Where a robot's cable harness rises out of the base joint, it must be held to the shoulder's deck by a bought cushioned clip. Take the deck as z = 0 and the harness, which runs along y, as x = 0: its axis lies at z = 16.5, the clip is 25.6 mm across its loop and 12 mm wide, and its M5 screw hole is 18 mm from the loop's centre, straight above it, in a tab that lies flat against an upright face at x = −12.8. The deck has M4 threads at x = 19 and 28 on y = 0, the clip's screw can be reached only from the +x side, and a pull of 50 N along x at that screw must be borne; the place is dry and enclosed, and we build 1,000 robots a year.

The clip's screw is driven horizontally while the deck's threads are vertical, which calls for an angle. I cut it from 3 mm S235, bend it once and zinc it.

The foot runs under the harness to the two M4 screws, and its top is 0.7 mm below the clip's loop. The upright stands on the far side and faces the fitter. It is tapped M5 at z = 34.5, since nobody can hold a nut behind it, and ends at 41.5 mm.

A strip 14 mm wide covers the 12 mm clip. With 50 N at the screw, the upright bears 50 × 28.5 / (14 × 3² / 6) = 68 MPa where the inner radius ends, at z = 6. The foot bears more when the pull is toward +x and lifts its heel: at the nearer M4 hole 14 − 4.5 = 9.5 mm of width is left, and the lever from the middle of the sheet is 33 mm, so 50 × 33 / (9.5 × 3² / 6) = 116 MPa, about half the steel's 235 MPa yield. The inner bend radius equals the sheet's thickness.

CAD program (CadQuery, mm):

```python
"""Clamp bracket. An angle on the deck; its foot lies on z = 0, under the harness."""

import cadquery as cq

CLEARANCE = {3: 3.4, 4: 4.5, 5: 5.5, 6: 6.6, 8: 9, 12: 13.5}
BRACKET_W, BRACKET_T, BRACKET_RISE, BRACKET_SCREWS = 14, 3, 34.5, [(19, 0), (28, 0)]
CLIP_BAND = 2.3
CLIP_SCREW = 5
CLIP_SIZE = {15: 21, 13: 19, 11: 17, 4: 11, 2: 9}  # by the number of lines; each is smaller than their tightest bundle

BRACKET_BACK = -CLIP_SIZE[15] / 2 - CLIP_BAND
BRACKET_FACE = cq.Workplane("YZ", origin=(BRACKET_BACK, 0, BRACKET_RISE))
BRACKET_END = BRACKET_SCREWS[-1][0] + 5

back, high = BRACKET_BACK - BRACKET_T, BRACKET_RISE + BRACKET_W / 2
bracket = (
    cq.Workplane("XZ")
    .polyline([(back, 0), (BRACKET_END, 0), (BRACKET_END, BRACKET_T), (BRACKET_BACK, BRACKET_T), (BRACKET_BACK, high), (back, high)])
    .close()
    .extrude(BRACKET_W / 2, both=True)
)
for (x, z), r in (((BRACKET_BACK, BRACKET_T), BRACKET_T), ((back, 0), 2 * BRACKET_T)):
    bracket = bracket.edges("|Y").edges(cq.selectors.NearestToPointSelector((x, 0, z))).fillet(r)

bracket = (
    bracket
    .copyWorkplane(cq.Workplane("XY", origin=(0, 0, BRACKET_T)))
    .pushPoints(BRACKET_SCREWS)
    .hole(CLEARANCE[4], BRACKET_T)
    .copyWorkplane(BRACKET_FACE)
    .pushPoints([(0, 0)])
    .hole(CLIP_SCREW, BRACKET_T)
)

result = bracket
```
